This is the housing of a linear electric weld head; it also closes the motor's magnetic circuit. Distances run from its rear face and the shaft axis. A 44.6 mm coil moves in it over ring magnets (37.2 mm outside, 16.1 inside, 1.16 T) at 25 to 67 mm; its carrier stops 122 mm in at most. A front ball bushing, 22.225 x 31.75 mm, is centred at 138.4 mm. Beside the motor run a roller guide, 127 x 9 x 23.5 mm and centred 56.5 mm off the axis, a 9 mm spring and a flat lead looping at 14 mm radius. The carrier's arm to the roller, 12 x 8 mm, and the winding plug, 16 mm wide, travel 26 mm through the bore's side. A rear plate of 101.6 x 50.8 mm carries the core and the coil socket. At the front sit a dust shield, 42 x 6.5 mm, on three M3 screws, and the weld strap's bracket, a 25.4 x 25.4 x 4.76 mm angle 38.1 mm long, on two 1/4-20 screws 25.4 mm apart. The stand takes four 1/4-20 screws on 101.6 x 31.75 mm, on a broad and a narrow side. Neighbouring heads leave 60 mm of pitch. It takes 238 N along the shaft and 109 W of heat at up to 93 °C. We need 300 a year.

The housing must carry flux, heat and the bushing, so one piece of mild steel does all three. Bright bar of 101.6 x 50.8 mm matches the plate and needs no milling to size.

The bore is 45.3 mm, which leaves the coil 0.35 mm of air to lose its heat across. Away from the openings, the wall is only 2.75 mm above and 2 mm at its thinnest below, but the corners on the outer side give 602 mm². The magnets' 883 mm² at 1.16 T makes 1.7 T there, before counting the other side.

Motor bore, bumper seat and bushing seat share one axis. Guide, spring and lead lie in a pocket 31 mm deep, with a 38 mm lane for the loop. All of it opens on one broad face under a recessed cover; the opposite face stays flat for the stand. Two openings join pocket and bore: a window 20 mm deep for the arm, and one 36 mm deep for the winding plug. The stand's 1/4-20 threads are 7 mm deep, so that on the narrow side their drilled holes stop 2.8 mm short of the pocket.

The part in build123d (millimetres):

```python
"""Body.

x runs forward from the rear face, y = 0 is the middle of the width, and z = 0 is the broad face with the cover. The shaft's axis lies at y = 23, z = 25.4.
"""

import math
from collections import namedtuple
from build123d import *

def polar(radius, degrees):
    return radius * math.cos(math.radians(degrees)), radius * math.sin(math.radians(degrees))


Screw = namedtuple("Screw", "d pitch core clear")
M3 = Screw(3, 0.5, 2.5, 3.4)
M4 = Screw(4, 0.7, 3.3, 4.5)
UNC14 = Screw(6.35, 1.27, 5.1, 6.7)  # 1/4-20 UNC
TAP_LEAD = 2  # pitches drilled beyond a blind thread
DEEP = {"mount": 7, "bracket": 10, "plate": 12, "shield": 6, "lid": 5.5, "post": 7.5, "clamp": 5.6, "fittings": 7.5, "cover": 5.5,
        "stem": 10, "arm": 9, "stud": 7.7, "guide": 5.5, "keeper": 6.5}  # depth of each blind thread
SINK_HOLE = 3.9
LEAD_IN, BREAK = 0.5, 0.3  # chamfers
Dowel = namedtuple("Dowel", "d pilot tight slip")
DOWEL4 = Dowel(4, 3.8, 3.98, 4.02)
DOWEL_ROOM = 1
LENGTH, WIDTH, HEIGHT = 156, 101.6, 50.8
EDGE, NOSE_EDGE = 2, 1
STEP_W, STEP_DEEP = 35.5, 8.3
STEP_X = LENGTH - STEP_DEEP
SHAFT_Y, SHAFT_Z = 23, HEIGHT / 2
MOUNT_LONG, MOUNT_SHORT = 101.6, 31.75  # the stand's 4 x 1-1/4 in pattern of 1/4-20 screws
MOUNT_X, MOUNT_Y, MOUNT_MOUTH = 27.8, -36.3, 6.7
BROAD_HOLES = [(MOUNT_X + i * MOUNT_LONG, MOUNT_Y + j * MOUNT_SHORT) for i in (0, 1) for j in (0, 1)]
NARROW_HOLES = [(MOUNT_X + i * MOUNT_LONG, SHAFT_Z + j * MOUNT_SHORT / 2) for i in (0, 1) for j in (-1, 1)]
OIL_AT, OIL_D, OIL_DEEP = (134, 15.3), 5.5, 23
OIL_GROOVE_X, OIL_GROOVE_W, OIL_GROOVE_D = 136, 4, 24  # takes the oil round to the bushing's port
GUIDE_SCREW_X, GUIDE_SCREW_PITCH, GUIDE_SCREW_Y = 11.8, 95.25, -33.9
GUIDE_SCREWS = [(GUIDE_SCREW_X + i * GUIDE_SCREW_PITCH, GUIDE_SCREW_Y) for i in (0, 1)]
GUIDE_BORE_D, GUIDE_BORE_DEEP = 6, 4.3
BORE_D, BORE_DEEP = 45.3, 122  # motor bore; the winding's heat crosses the air gap to its wall
POCKET_X, POCKET_Y, POCKET_DEEP, POCKET_R = (4, 141), (-38.5, -5), 31, 6.5  # side pocket
WINDOW_X, WINDOW_Y, WINDOW_DEEP, WINDOW_R = (74, 123), 14.5, 20, 4.5  # the arm's way into the bore
PLUG_WAY_X, PLUG_WAY_Y, PLUG_WAY_DEEP = (WINDOW_X[0], 112), 5.5, 36  # the winding plug's way into the bore
LANE_X, LANE_PLAY, LANE_DEEP, LANE_R = (62, POCKET_X[1]), 0.2, 38, POCKET_R  # lane for the flex lead's loop
LID_X = (2, 144)
LID_Y = (-47, 17)
LID_T = 1.5
LID_R = 6.5
LID_SCREWS = [(19, -42.5), (69, -42.5), (119, -42.5), (19, 3), (69, 3), (128, 3)]
LEAD_Y, LEAD_Z, SOCKET_HOLE_D = -14, 21, 16  # way of the flex lead, and the coil socket's hole in body and plate
PLATE_SCREWS = [(i * 43.5, SHAFT_Z + j * 18.4) for i in (-1, 1) for j in (-1, 1)]
DOWELS, DOWEL_L = [(3, 6.5), (-44, SHAFT_Z)], 16
ANGLE_Y, ANGLE_Z = -49.8, 29.75  # the strap bracket's outer face, and the middle of its length
BUTTON_PITCH = 25.4
BUTTON_AT = 14.3
STRAP_PITCH = 28.6
BUTTON_HOLES, STRAP_HOLES = ([-pitch / 2, pitch / 2] for pitch in (BUTTON_PITCH, STRAP_PITCH))
BUTTON_THROUGH = STEP_X - POCKET_X[1] + POCKET_R
BUSH_D = 22.225
SHIELD_D = 42
SHIELD_T = 6.5
SHIELD_PCD = 33
SHIELD_PLAY = 0.3
SHIELD_X = LENGTH - SHIELD_T
SHIELD_SCREWS = [polar(SHIELD_PCD / 2, angle) for angle in (0, 120, 240)]
BUMPER_SEAT = 3
BUMPER_SEAT_D = 35
SPRING_Y = -23.5
FIXED_POST_X = 8
CLAMP_SIDE = 5
CLAMP_EAR = 12
CLAMP_SCREW_AT = 8
FIXED_CLAMP_X = 100
LANE_Y = (LEAD_Y - CLAMP_EAR - LANE_PLAY, LEAD_Y + CLAMP_SIDE + LANE_PLAY)
TOP = (Align.CENTER, Align.CENTER, Align.MAX)
FRONT = (1, 0, 0)
REAR = (-1, 0, 0)
UP = (0, 0, 1)
DOWN = (0, 0, -1)
NEAR = (0, -1, 0)


def facing(point, way):
    """A place whose z points out of a face."""
    return Plane(point, x_dir=(0, 1, 0) if way[0] else (1, 0, 0), z_dir=way).location


def on_axis(x, u=0, w=0, way=FRONT):
    """A place on the shaft's axis, or u across and w above it."""
    return facing((x, SHAFT_Y + u, SHAFT_Z + w), way)


def blind(d, deep):
    Cylinder(d / 2, deep, align=TOP, mode=Mode.SUBTRACT)


def tapped(screw, deep):
    blind(screw.d, deep)
    blind(screw.core, deep + TAP_LEAD * screw.pitch)


def mouth(d, wide):
    """A 90 degree countersink from d to wide."""
    Cone(d / 2, wide / 2, (wide - d) / 2, align=TOP, mode=Mode.SUBTRACT)


def reamed(dowel, d, deep, room=DOWEL_ROOM):
    blind(d, deep)
    blind(dowel.pilot, deep + room)


def span(a, b):
    """Middle and size of the rectangle that spans a along x and b along y."""
    return ((a[0] + a[1]) / 2, (b[0] + b[1]) / 2), (a[1] - a[0], b[1] - b[0])


def housing_section(plane):
    with BuildSketch(plane) as section:
        Rectangle(WIDTH, HEIGHT, align=(Align.CENTER, Align.MIN))
        chamfer(section.vertices(), EDGE)
    return section.sketch


with BuildPart() as body:
    extrude(housing_section(Plane.YZ), LENGTH, dir=FRONT)
    chamfer(body.faces().sort_by(Axis.X)[-1].edges(), NOSE_EDGE)
    with Locations((STEP_X, -WIDTH / 2, 0)):
        Box(STEP_DEEP, STEP_W, HEIGHT, align=Align.MIN, mode=Mode.SUBTRACT)
    # Motor bore, bumper seat and bushing seat
    with Locations(on_axis(0, way=REAR)):
        blind(BORE_D, BORE_DEEP)
        mouth(BORE_D, BORE_D + 2 * LEAD_IN)
        blind(BUMPER_SEAT_D, BORE_DEEP + BUMPER_SEAT)
        blind(BUSH_D, LENGTH)
    with Locations(on_axis(OIL_GROOVE_X, way=REAR)):
        blind(OIL_GROOVE_D, OIL_GROOVE_W)
    with Locations(on_axis(LENGTH)):
        blind(SHIELD_D + SHIELD_PLAY, SHIELD_T)
    with Locations(on_axis(SHIELD_X)):
        mouth(BUSH_D, BUSH_D + 2 * BREAK)
        with Locations(*SHIELD_SCREWS):
            tapped(M3, DEEP["shield"])
    # Side pocket, its ways and the recess of their cover
    for xs, ys, deep, radius in ((LID_X, LID_Y, LID_T, LID_R), (POCKET_X, POCKET_Y, POCKET_DEEP, POCKET_R), (WINDOW_X, (POCKET_Y[0], WINDOW_Y), WINDOW_DEEP, WINDOW_R),
                                 (LANE_X, LANE_Y, LANE_DEEP, LANE_R), (PLUG_WAY_X, (LANE_Y[0], PLUG_WAY_Y), PLUG_WAY_DEEP, WINDOW_R)):
        middle, size = span(xs, ys)
        with BuildSketch(), Locations(middle):
            RectangleRounded(*size, radius)
        extrude(amount=deep, mode=Mode.SUBTRACT)
    with Locations(*[facing((x, y, LID_T), DOWN) for x, y in LID_SCREWS]):
        tapped(M3, DEEP["lid"])
        mouth(M3.d, SINK_HOLE)
    with Locations(facing((FIXED_POST_X, SPRING_Y, POCKET_DEEP), DOWN)):
        tapped(M4, DEEP["post"])
    with Locations(facing((FIXED_CLAMP_X, LEAD_Y - CLAMP_SCREW_AT, LANE_DEEP), DOWN)):
        tapped(M4, DEEP["clamp"])
    # Mounting holes of the broad and the narrow face
    with Locations(*[facing((x, y, HEIGHT), UP) for x, y in BROAD_HOLES], *[facing((x, -WIDTH / 2, z), NEAR) for x, z in NARROW_HOLES]):
        tapped(UNC14, DEEP["mount"])
        mouth(UNC14.d, MOUNT_MOUTH)
    with Locations((*OIL_AT, HEIGHT)):
        blind(OIL_D, OIL_DEEP)
    with Locations(*[(x, y, HEIGHT) for x, y in GUIDE_SCREWS]):
        blind(GUIDE_BORE_D, GUIDE_BORE_DEEP)
        blind(M3.clear, HEIGHT - POCKET_DEEP)
    with Locations(*[facing((STEP_X, ANGLE_Y + BUTTON_AT, ANGLE_Z + z), FRONT) for z in BUTTON_HOLES]):
        tapped(UNC14, DEEP["bracket"])
    with Locations(facing((STEP_X, ANGLE_Y + BUTTON_AT, ANGLE_Z + BUTTON_HOLES[0]), FRONT)):  # drilled on into the pocket
        blind(UNC14.core, BUTTON_THROUGH)
    # Rear face
    with Locations(*[facing((0, y, z), REAR) for y, z in PLATE_SCREWS]):
        tapped(M4, DEEP["plate"])
    with Locations(*[facing((0, y, z), REAR) for y, z in DOWELS]):
        reamed(DOWEL4, DOWEL4.tight, DOWEL_L / 2)
    with Locations(facing((0, LEAD_Y, LEAD_Z), REAR)):
        blind(SOCKET_HOLE_D, POCKET_X[0] + POCKET_R)
        mouth(SOCKET_HOLE_D, SOCKET_HOLE_D + 2 * LEAD_IN)

result = body.part
```
